Above a robot's wrist the torch's conduit slides through a wire hoop. Design the support that carries this hoop.

Take as datum the point on the wrist's flat pad straight below the conduit, x along the forearm.
- The conduit, 32 mm thick, passes 172 above the pad.
- The hoop is of 5 mm steel wire, with 38 mm between its two straight legs, which end 136 above the pad, just behind the datum.
- The pad runs from x = −35 to 1 and from y = −46 to 24. It has two M6 threads, at x = −23.5, y = −28 and y = 6, for screws with 12 mm washers.
- Allow for a pull of 100 N along the conduit.
- Spatter, and a conduit that rubs: no sharp edges.
- 800 a year.

One flat blank with one bend does the job: a foot on the pad and an upright 148 mm high. The upright's top stays 8 mm under the conduit.

Its width is 38 mm, exactly the space between the hoop's legs, so these lie against its edges and are welded there over 12 mm. S355 welds well and is strong enough at 4.76 mm. A pull of 100 N acts 162 mm above the bend: 16,200 / (38 × 4.76² / 6) = 113 MPa.

The second thread, at y = −28, lies outside the 38 mm width. A toe on the foot reaches out to y = −40 to cover it. The toe starts at x = −13, behind the bend, which ends at about −10, so only the upright's own width is folded.

The blank is laser-cut and bent, tumbled to break its edges, and powder-coated together with the hoop.

The part in FreeCAD (millimetres):

```python
"""Stay."""

import math
import FreeCAD as App
import Part
from FreeCAD import Vector

CLEAR = 6.6  # M6
WASHER_T = 1.6  # ISO 7089, 300 HV
STAY_PAD_Z = 61
STAY_T = 4.76
STAY_W = 38
STAY_TOP = 209
STAY_FOOT = 34
STAY_BOLTS = [(-23.5, -28), (-23.5, 6)]
BRACKET_R = 5.5


def outline(points):
    """A polygon; a third number rounds that corner."""
    corners = [Vector(p[0], p[1], 0) for p in points]
    arcs, ends = [], []
    for i, p in enumerate(points):
        corner = corners[i]
        if len(p) > 2:
            r = p[2]
            back = (corners[i - 1] - corner).normalize()
            ahead = (corners[(i + 1) % len(corners)] - corner).normalize()
            half = back.getAngle(ahead) / 2
            start = corner + back * (r / math.tan(half))
            end = corner + ahead * (r / math.tan(half))
            middle = corner + (back + ahead).normalize() * (r / math.sin(half) - r)
            arcs.append(Part.Arc(start, middle, end).toShape())
            ends.append((start, end))
        else:
            arcs.append(None)
            ends.append((corner, corner))
    edges = []
    for i, arc in enumerate(arcs):
        if arc:
            edges.append(arc)
        edges.append(Part.LineSegment(ends[i][1], ends[(i + 1) % len(ends)][0]).toShape())
    return Part.Face(Part.Wire(edges))


def angle_section(foot, leg, t, r):
    """Sheet bent once: the outer corner at the origin, the foot along u and the leg along v, either way."""
    a, b = math.copysign(t, foot), math.copysign(t, leg)
    return outline([(0, 0, r + t), (foot, 0), (foot, b), (a, b, r), (a, leg), (0, leg)])


def stay_toe():
    return outline([(-STAY_FOOT, 0), (-STAY_FOOT, -40, 8), (-13, -40, 8), (-13, 0)])


height = STAY_TOP - STAY_PAD_Z
section = angle_section(-STAY_FOOT, height, STAY_T, BRACKET_R)
section.rotate(Vector(0, 0, 0), Vector(1, 0, 0), 90)
section.translate(Vector(0, -STAY_W / 2, 0))
angle = section.extrude(Vector(0, STAY_W, 0))
toe = stay_toe().extrude(Vector(0, 0, STAY_T))
stay = angle.fuse(toe).removeSplitter()

# Clearance holes through the grip
for x, y in STAY_BOLTS:
    stay = stay.cut(Part.makeCylinder(CLEAR / 2, STAY_T + WASHER_T, Vector(x, y, 0)))

result = stay
Part.show(result)
```
